A lift-out spray tank must snap into its frame and stay there even if the craft rolls over. One catch sits on each side.

Datum: the frame rail's side face, midway between two 3.3 mm holes at y = ±9 mm; x toward the tank, z up.

- The rail reaches from x = 0 back to x = -20, with its underside at z = -30.
- The tank's side passes at x = 6. It has a notch with an upward-facing ledge at z = -74 and its floor at x = 17. From z = -62 up the floor slopes out, and it meets the tank's side at z = -22.
- The tank comes down from above and must push the catch aside by itself.
- The catch resists 110 N of upward pull from the ledge.
- A finger under the rail, from the outside, frees it with at most 30 N.
- Pesticide and fertiliser; several openings a day.
- 800 a year.

One strip of spring steel can be spring, hook and finger tab at once, with no pivot to clog. It is 301 stainless, 0.8 mm thick and 34 mm wide, laser-cut and bent, then riveted to the rail.

From z = -10 the strip slopes toward the tank, so the descending tank wedges it aside. It ends in a square nose whose underside is at z = -72, 2 mm above the ledge, with about 9 mm of overlap. An upward pull acts on the tank's side of the strip's root and swings the nose farther in, so it can't release itself.

From the nose the strip runs back under the rail to x = -22 and turns down 18 mm as a tab. Moving the nose back 10 mm takes about 24 N at the tab's end. That bends the root with 24 x 80 = 1,920 N mm; on 3.63 mm³ this is 530 MPa, well inside what spring-tempered 301 bears.

The part in build123d (millimetres):

```python
"""Leaf catch. X away from the rail. The tank rides down its slope, and its square nose springs over the tank's ledge; a finger pulls the tab to free that side."""

from build123d import *

CATCH_T = 0.8
CATCH_W = 34
CATCH_R = 3.5
CATCH_RIVETS = 18
RIVET_HOLE = 3.3
CATCH_ROOT = 10
CATCH_REACH = 72
CATCH_NOSE = 16
CATCH_TAB = (22, 18)


def strip(plane, points, thickness, radius):
    """Section of bent sheet along a centre line."""
    with BuildSketch(plane) as sketch:
        with BuildLine():
            FilletPolyline(points, radius=radius + thickness / 2)
        trace(line_width=thickness)
    return sketch.sketch


def facing(at, way, x_dir=None):
    return Location(Plane(origin=at, x_dir=x_dir, z_dir=way))


middle, foot = CATCH_T / 2, CATCH_T / 2 - CATCH_REACH
line = [(middle, 7), (middle, -CATCH_ROOT), (CATCH_NOSE, foot), (-CATCH_TAB[0], foot), (-CATCH_TAB[0], foot - CATCH_TAB[1])]
with BuildPart() as catch:
    extrude(strip(Plane.XZ, line, CATCH_T, CATCH_R), amount=CATCH_W / 2, both=True)
    with Locations(*[facing((0, way * CATCH_RIVETS / 2, 0), (1, 0, 0)) for way in (1, -1)]):
        Hole(RIVET_HOLE / 2)

result = catch.part
```
